This piece splits a steel lunch box across its width, to keep two solid foods apart. The user slides it along the box by hand, lifts it out for washing, and expects it to stay put with about 6 N of food leaning on it.

The datum is the top of the floor's raised panel, which is about 79 mm wide. Beside the panel the floor lies 0.8 mm lower and turns up into the walls with a 7.5 mm radius. The long walls are smooth, 113 mm apart and straight for 90 mm, and end in 30.5 mm corner radii. They may be pushed apart only slightly, because a lid fits closely round the rim. The lid's underside is 51 mm up. Hot, oily food, freezer and dishwasher; 100,000 a year.

Nothing on the walls can locate it, so it has to grip them. I fold a wing 15 mm long at each side of a 0.5 mm 304 plate. Free, the wings' crests stand about 1 mm beyond each wall. I estimate 23 N a side; with oily friction of 0.15 that holds 2 x 23 x 0.15 = 7 N. The last 4 mm of each wing turns in by 20 degrees, so a smooth crest slides on the wall instead of a cut edge, and slanted lower edges lead the wings past the rim.

A folded foot, 80 x 12 mm, keeps the plate upright. The plate rises 46.5 mm above the panel and follows the floor and bottom radius with 0.3 mm of play. An 88 x 8 mm rib, 1.2 mm deep, stiffens it near the top.

A progressive die sinks the rib, notches, folds and cuts it off. The rib comes first, because it draws in metal and would pull folded wings out of place. The cut edges leave the die sharp, and fingers pinch the top one, so every divider is then tumbled until no burr or sharp edge is left. I choose a vibratory bowl, because the falls in a barrel could bend the wings. The model leaves out the slight rounding that this gives. Reliefs of 1.5 mm at the ends of the folds keep them from tearing.

CAD program (FreeCAD, mm):

```python
"""Divider. Lies on its face, with the foot's sole at y = 0; rib, wings and foot rise toward +z.

The wings are drawn sprung in, as between the walls. The die must fold them further out, by 0.9 mm a side at the crests.
The cut edges are drawn square; tumbling after the die rounds them.
"""

import math

import FreeCAD as App
import Part
from FreeCAD import Vector

SHEET = 0.5
WIDTH = 114
BOTTOM_R = 8
FLOOR_RISE = 0.8
DIVIDER_HEIGHT = 46.5
DIVIDER_PLAY = 0.3
RIB_LENGTH, RIB_WIDTH, RIB_CORNER, RIB_DEPTH, RIB_FLANK, RIB_Z = 88, 8, 3, 1.2, 50, 36
WING, WING_TIP, WING_TUCK, WING_LEAD = 11, 4, 20, 9  # leaf springs with turned-in tips and slanted lower edges
WING_BITE = 0.1  # how far the crests stand beyond the long walls as drawn; about 1 when free
FOOT_WIDTH, FOOT_LENGTH, FLAP_CORNER, FOLD_R, RELIEF = 80, 12, 2.5, 1, 1.5
PLATE_HALF, PLATE_CORNER = WIDTH / 2 - SHEET - DIVIDER_PLAY, BOTTOM_R - SHEET - DIVIDER_PLAY
PLATE_BOTTOM = DIVIDER_PLAY - FLOOR_RISE  # beside the foot, the plate follows the floor down
FOLD_ROOT, WING_BOTTOM = FOLD_R + 2 * SHEET, BOTTOM_R + RELIEF
WING_POINTS = [(PLATE_HALF - FOLD_ROOT, 0), (PLATE_HALF, 0), (PLATE_HALF + DIVIDER_PLAY + WING_BITE, WING)]
WING_POINTS.append((
    WING_POINTS[-1][0] - WING_TIP * math.sin(math.radians(WING_TUCK)),
    WING_POINTS[-1][1] + WING_TIP * math.cos(math.radians(WING_TUCK)),
))
Z_AXIS = Vector(0, 0, 1)


def sheet_section(corners, radius):
    """Section of bent sheet in the XZ plane; its outer face runs through the corners, rounded by the radius."""
    path = [Vector(x, 0, z) for x, z in corners]
    normals = [Vector(a.z - b.z, 0, b.x - a.x).normalize() for a, b in zip(path, path[1:])]
    points = [(path[0], normals[0])]
    for p, m, n in zip(path[1:-1], normals, normals[1:]):
        r = math.copysign(radius, m.x * n.z - m.z * n.x)  # negative where the sheet bends away from its inner face
        centre = p + (m + n) * (r / (1 + m.dot(n)))
        points += [(centre - k * r, k) for k in (m, (m + n).normalize(), n)]
    points.append((path[-1], normals[-1]))

    # out along the outer face, back along the inner one
    outer = [p for p, n in points]
    inner = [p + n * SHEET for p, n in reversed(points)]
    curves = []
    for face, next_face in ((outer, inner), (inner, outer)):
        for i in range(0, len(face) - 1, 3):
            curves.append(Part.LineSegment(face[i], face[i + 1]))
            if i + 3 < len(face):
                curves.append(Part.Arc(face[i + 1], face[i + 2], face[i + 3]))
        curves.append(Part.LineSegment(face[-1], next_face[0]))
    return Part.Face(Part.Wire([c.toShape() for c in curves]))


def flap(corners, width):
    """Sheet that is folded up from the plate; its outer face runs through the corners."""
    section = sheet_section(corners, FOLD_R + SHEET)
    return section.translated(Vector(0, -width / 2, 0)).extrude(Vector(0, width, 0))


def fillet_upright(box, radius, y_max=math.inf):
    """Round the box's edges along z, as far as y_max."""
    edges = [e for e in box.Edges if e.BoundBox.ZLength > SHEET / 2 and e.BoundBox.YMax < y_max]
    return box.makeFillet(radius, edges)


# the rib's flank runs around a flat core, whose corners are the centres of the rib's corners
core_x, core_y = RIB_LENGTH / 2 - RIB_CORNER, RIB_WIDTH / 2 - RIB_CORNER
flank = sheet_section(
    [
        (0, RIB_DEPTH),
        (RIB_CORNER - RIB_DEPTH * math.tan(math.radians(RIB_FLANK)), RIB_DEPTH),
        (RIB_CORNER, 0),
        (RIB_CORNER + FOLD_R, 0),
    ],
    FOLD_R,
)
centres = [
    Vector(core_x, RIB_Z + core_y, 0),
    Vector(-core_x, RIB_Z + core_y, 0),
    Vector(-core_x, RIB_Z - core_y, 0),
    Vector(core_x, RIB_Z - core_y, 0),
]
rib = [Part.makeBox(2 * core_x, 2 * core_y, SHEET, Vector(-core_x, RIB_Z - core_y, RIB_DEPTH))]
for i, centre in enumerate(centres):
    start = flank.rotated(Vector(), Z_AXIS, 90 * i).translated(centre)
    end = flank.rotated(Vector(), Z_AXIS, 90 * (i + 1)).translated(centre)
    rib.append(start.revolve(centre, Z_AXIS, 90))
    rib.append(end.extrude(centres[(i + 1) % 4] - centre))

tip = WING_POINTS[-1][1]
side = Part.Face(Part.makePolygon([
    Vector(0, WING_BOTTOM, 0),
    Vector(0, DIVIDER_HEIGHT, 0),
    Vector(0, DIVIDER_HEIGHT, tip),
    Vector(0, WING_BOTTOM + WING_LEAD, tip),
    Vector(0, WING_BOTTOM, FOLD_ROOT),
    Vector(0, WING_BOTTOM, 0),
])).extrude(Vector(WIDTH, 0, 0))
side = side.makeFillet(
    FLAP_CORNER,
    [e for e in side.Edges if e.BoundBox.ZMin > tip - 0.01 and e.BoundBox.YLength < 0.01],
)
wing = flap(WING_POINTS, 2 * DIVIDER_HEIGHT).common(side)

# fills the body's section, but for a relief at each end of a fold
plate = fillet_upright(
    Part.makeBox(2 * PLATE_HALF, BOTTOM_R - PLATE_BOTTOM, SHEET, Vector(-PLATE_HALF, PLATE_BOTTOM, 0)),
    PLATE_CORNER,
    PLATE_BOTTOM + 0.01,
)
plate = plate.fuse(Part.makeBox(
    2 * (PLATE_HALF - FOLD_ROOT), DIVIDER_HEIGHT - BOTTOM_R, SHEET,
    Vector(FOLD_ROOT - PLATE_HALF, BOTTOM_R, 0),
))
plate = plate.cut(Part.makeBox(
    FOOT_WIDTH + 2 * RELIEF, 2 * FOLD_ROOT, SHEET,
    Vector(-FOOT_WIDTH / 2 - RELIEF, -FOLD_ROOT, 0),
))
rib_opening = fillet_upright(
    Part.makeBox(
        RIB_LENGTH + 2 * FOLD_R, RIB_WIDTH + 2 * FOLD_R, SHEET,
        Vector(-RIB_LENGTH / 2 - FOLD_R, RIB_Z - RIB_WIDTH / 2 - FOLD_R, 0),
    ),
    RIB_CORNER + FOLD_R,
)
plate = plate.cut(rib_opening)

foot = flap([(-FOLD_ROOT, 0), (0, 0), (0, FOOT_LENGTH)], FOOT_WIDTH).rotated(Vector(), Z_AXIS, -90)
foot = foot.makeFillet(
    FLAP_CORNER,
    [e for e in foot.Edges if e.BoundBox.ZMin > FOOT_LENGTH - 0.01 and e.BoundBox.XLength < 0.01],
)

divider = plate.multiFuse(rib + [wing, wing.mirror(Vector(), Vector(1, 0, 0)), foot]).removeSplitter()

result = divider
Part.show(result)
```
